Inside a robot's hub motor, this axle stands still while the wheel turns round it. Distances run outwards from the tyre's middle plane, in mm. A carriage holds the axle from -80.5 to -45.5 in a 15 mm bore, with a clamp plate 6.5 below the centre. A bearing of 17 mm bore sits from -29 to -22, and one of 12 mm bore from 19.5 to 27.5. The stator's hub has a 17 mm bore from -1.5 to 12.5 and a 5 × 5 × 12 key that takes 9 N m. Three 2.2 mm wires and a 3 mm cable must get from the motor's inside, near -13, to the inner end. There a rubber bend relief for an 8.5 mm bore is sealed in round them with silicone, and 0.5 mm silicone sleeving lines the mouths by which they enter the axle. A knock pushes the tyre up with 750 N. The motor is sealed, and 600 are built a year.

The diameters step down from a 20 mm collar in both directions, so the axle is turned from C45 and then milled. The collar, from -22 to -1.5, is the shoulder for the inner bearing on one side and the hub on the other.

The leads run in an 8.5 mm bore that stops at -5.3, before the key seat, so the keyed part stays solid. They enter by an 8 × 16 mm slot through the collar, where the metal is thickest.

The weakest section is at the carriage's face. The knock gives 750 × 45.5 = 34 N m there, and with bore and flat the section modulus is about 275 mm³: 124 N/mm², well within C45.

The hub's seat is 17.04 mm, a press fit, and the key adds a positive stop. The shoulder behind the outer bearing is 0.2 mm short, so length errors cannot load the two bearings against each other.

CAD program (CadQuery, mm):

```python
"""Motor axle. Stands still; the motor's leads run through it. z runs outwards from the tyre's middle plane, and y points up in the robot."""

import cadquery as cq

HUB_PRESS = 0.04
LEAD_IN = 0.5
BORE_LEAD = 0.3
BOX_Y = 94
ROD_Y = 30
CARRIER_W = 35
TRACK = 374
CAP_FLOOR = 19.5
COVER_FLOOR = -22
INNER_BEARING, OUTER_BEARING = (17, 30, 7, 21.2), (12, 28, 8, 17.1)  # 6903 and 6001: bore, outside, width, inner ring
AXLE_D, AXLE_PLAY, AXLE_FLAT, AXLE_END, AXLE_COLLAR, AXLE_BORE = 15, 0.03, 6.5, -81, 20, 8.5
END_PLAY = 0.2  # between the bearings, so that no scatter of the turned lengths loads them
KEY_W = 5
KEY_L = 12
KEY_SEAT = 3
AXLE_SHOULDER = BOX_Y + ROD_Y + CARRIER_W / 2 - TRACK / 2
LEAD_SLOT_W = 8
LEAD_SLOT_L = 16
LEAD_SLOT_Z = -13.3
HUB_BORE = 17
HUB_WEB = -1.5
HUB_Z1 = 12.5


def turned(d, z0, z1):
    """A cylinder on the axle's axis, from z0 to z1."""
    return cq.Workplane("XY", origin=(0, 0, z0)).circle(d / 2).extrude(z1 - z0)


AXLE_TIP, TIP_SHOULDER = CAP_FLOOR + OUTER_BEARING[2], CAP_FLOOR - END_PLAY
KEY_Z, KEY_FLOOR = (HUB_WEB + HUB_Z1) / 2, HUB_BORE / 2 - KEY_SEAT

axle = (
    turned(AXLE_D - AXLE_PLAY, AXLE_END, AXLE_SHOULDER).edges("<Z").chamfer(LEAD_IN)
    .union(turned(INNER_BEARING[0], AXLE_SHOULDER, COVER_FLOOR).edges("<Z").chamfer(BORE_LEAD))
    .union(turned(AXLE_COLLAR, COVER_FLOOR, HUB_WEB))
    .union(turned(HUB_BORE + HUB_PRESS, HUB_WEB, HUB_Z1).edges(">Z").chamfer(LEAD_IN))
    .union(turned(AXLE_D, HUB_Z1, TIP_SHOULDER))
    .union(turned(OUTER_BEARING[0], TIP_SHOULDER, AXLE_TIP).edges(">Z").chamfer(LEAD_IN))
)

bore = turned(AXLE_BORE, AXLE_END, LEAD_SLOT_Z + LEAD_SLOT_L / 2)
flat = cq.Workplane("XY", origin=(0, -AXLE_FLAT - AXLE_D, AXLE_END)).box(
    AXLE_D, AXLE_D, AXLE_SHOULDER - AXLE_END, centered=(True, False, False)
)
lead_slot = (
    cq.Workplane("XZ")
    .center(0, LEAD_SLOT_Z)
    .slot2D(LEAD_SLOT_L, LEAD_SLOT_W, 90)
    .extrude(AXLE_COLLAR, both=True)
)
key_seat = (
    cq.Workplane("XZ")
    .workplane(offset=KEY_FLOOR)
    .center(0, KEY_Z)
    .slot2D(KEY_L, KEY_W, 90)
    .extrude(KEY_W)
)

result = axle.cut(bore).cut(flat).cut(lead_slot).cut(key_seat)
```
